When a robot loses power, a spring lifts this pin into the path of a spoked steel wheel and the joint stops. There are six in each arm, so 18,000 a year. Heights are from the floor of the pocket in which the pin moves.
- Guide: a pocket of Ø8, 6 mm deep and open upward, and below its floor a Ø4 hole, 2 mm long. Above 2 the pocket's wall is also open toward the wheel's axis, to let the spokes reach the pin. Under that a Ø4.3 hole continues down to -16.5.
- Spring: Ø3.6, stands at the bottom of that hole, is 10 mm long with the pin down, and pushes with 0.9 to 1.2 N.
- A Ø2 rod pushes the pin down from above. Stroke: 2 mm.
- The wheel's spokes turn between 2.8 and 4.3. The pin must clear them when down and cover their full thickness when up.
- A spoke strikes it sideways with an estimated 800 N.
- It must rise within a few milliseconds, so keep it light.

A small headed pin at 18,000 a year suits cold heading: hardly any steel is lost. C45 can be headed and then hardened, here to 48 HRC, since a spoke's edge hits it along a line only 1.5 mm long. Shank and head are ground afterwards.

The head is Ø7.94 x 2 mm. Raised, it fills the height from 2.3 to 4.3 and covers the whole spoke; lowered, it lies 0.5 mm under it. The head has 0.06 mm of play in its pocket, and the Ø3.9 shank has 0.1 mm in its hole. So the head meets the pocket's wall first and the shank isn't bent by the blow.

The shank is 6.8 mm long. With the pin down it reaches to -6.5, which leaves the spring its 10 mm. With the pin up it still passes right through the guide.

CAD program (build123d, mm):

```python
"""Brake pin. Z = 0 is the underside of its head, 0.3 above the pocket's floor when the pin is down."""

from build123d import *

PIN = 4
PIN_LENGTH = 6.8
PIN_HEAD = 8
PIN_HEAD_HIGH = 2


def half_section(outside, inside=None):
    """Half section of a round piece. Both lists rise in z: (diameter, z), then a chamfer, or a radius with a minus sign."""
    inside = inside or [(0, outside[0][1]), (0, outside[-1][1])]
    corners = [*outside, *inside[::-1]]
    with BuildSketch(Plane.XZ) as section:
        Polygon(*[(c[0] / 2, c[1]) for c in corners], align=None)
        for d, z, size in (c for c in corners if len(c) == 3):
            corner = section.vertices().sort_by_distance((d / 2, z, 0))[0]
            chamfer(corner, size) if size > 0 else fillet(corner, -size)
    return section.sketch


def brake_pin_profile():
    """The head has less play than the shank, so that it alone bears the spoke's blow."""
    return [(PIN - 0.1, -PIN_LENGTH, 0.2), (PIN - 0.1, 0), (PIN_HEAD - 0.06, 0), (PIN_HEAD - 0.06, PIN_HEAD_HIGH)], None


with BuildPart() as pin:
    revolve(half_section(*brake_pin_profile()))

result = pin.part
```
